Job: join the two side plates of a cable duct and give installers somewhere to strap vertical cable runs.

The side plates' inner faces are 200.2 mm apart, and the duct is 203.2 mm over their backs. At each of three levels, 825.5 mm apart, two of these pieces stand edge to edge, one above the level's middle and one below, one serving the front channel and one the rear. Each side plate has a slot 50.6 × 1.8 mm for each piece, centred 101.6 mm from the level's middle.

Cables cross from front to rear between the levels and lie on the outer edge; keep at least 450 mm open there. Straps are hook-and-loop, up to 19 mm wide. The six pieces of a duct carry 100 kg of cable between them, about 164 N each. We need 9,000 a year.

Each piece is a plate of 1.5 mm DC01, punched and lanced on the turret, with one hem bent on the brake, then powder coated after welding. The plate is 200.2 mm wide, so its edges butt on the side plates and set the duct's width. A 50 mm tab at each side goes through the slot, flush with the outside, and is welded.

It is 170 mm high, which leaves 485 mm open between levels. The outer edge is an open hem with a 3 mm outside radius, as cables lie on it.

Six lanced bridges, 38 × 8 mm, stand up from the face. They leave 3.5 mm under them and a flat 28 mm long, enough for a 19 mm strap. With 164 N on six bridges, each carries 27 N. Bridges and hem all rise to the same side, so the second piece of a level is turned over, and one part serves front and rear.

The part in OpenSCAD (millimetres):

```openscad
// Cross web. Plate in the xy plane, with two tabs, an open hem and strap lances;
// y = 0 is the level's middle, and the plain edge lies 0.3 from it.

$fn = 96;

WIDTH = 203.2;
T = 1.5; // 16-gauge frame sheet
R = 1.5; // inside bend radius
BEND = R + T;
WEB_W = WIDTH - 2 * T;
WEB_H = 170;
WEB_GAP = 0.3; // from the level's middle
TAB_L = 50;
TAB_PITCH = 203.2;
HEM_L = 12;
HEM_W = 184;
LANCE_L = 38; // bridges for 19 mm straps
LANCE_W = 8;
LANCE_H = 5;
LANCE_AT = 80;
LANCE_PITCH = [45, 70];
LANCE_COUNT = [3, 2];

edge = WEB_H - BEND;
run = LANCE_L / 2;
eps = 0.01; // overlap of joined bodies

// Extrudes a yz profile along x, centred on x = 0.
module extrude_x(width) {
    rotate([90, 0, 90])
        linear_extrude(height = width, center = true)
            children();
}

module lance() {
    top = [[-run, T], [LANCE_H - run, T + LANCE_H], [run - LANCE_H, T + LANCE_H], [run, T]];

    // The ends reach into the plate by eps.
    extrude_x(LANCE_W)
        polygon(concat(
            [[-run - eps, 0]],
            [for (p = top) p - [0, T]],
            [[run + eps, 0], [run + eps, T]],
            [for (i = [len(top) - 1 : -1 : 0]) top[i]],
            [[-run - eps, T]]
        ));
}

module lance_grid() {
    for (i = [0 : LANCE_COUNT[0] - 1], j = [0 : LANCE_COUNT[1] - 1])
        translate([
            (i - (LANCE_COUNT[0] - 1) / 2) * LANCE_PITCH[0],
            LANCE_AT + (j - (LANCE_COUNT[1] - 1) / 2) * LANCE_PITCH[1]
        ])
            children();
}

module hem() {
    step = 360 / $fn;

    // The root reaches into the plate by eps.
    extrude_x(HEM_W)
        polygon(concat(
            [for (a = [-90 : step : 90]) [edge + BEND * cos(a), BEND + BEND * sin(a)]],
            [[edge + BEND - HEM_L, 2 * BEND], [edge + BEND - HEM_L, 2 * BEND - T]],
            [for (a = [90 : -step : -90]) [edge + R * cos(a), BEND + R * sin(a)]],
            [[edge - eps, T], [edge - eps, 0]]
        ));
}

module tabs() {
    translate([0, TAB_PITCH / 2])
        square([WIDTH, TAB_L], center = true);
}

module web() {
    linear_extrude(height = T)
        difference() {
            union() {
                translate([-WEB_W / 2, WEB_GAP])
                    square([WEB_W, edge - WEB_GAP]);
                tabs();
            }
            lance_grid() square([LANCE_W, LANCE_L], center = true);
        }
    lance_grid() lance();
    hem();
}

web();
```
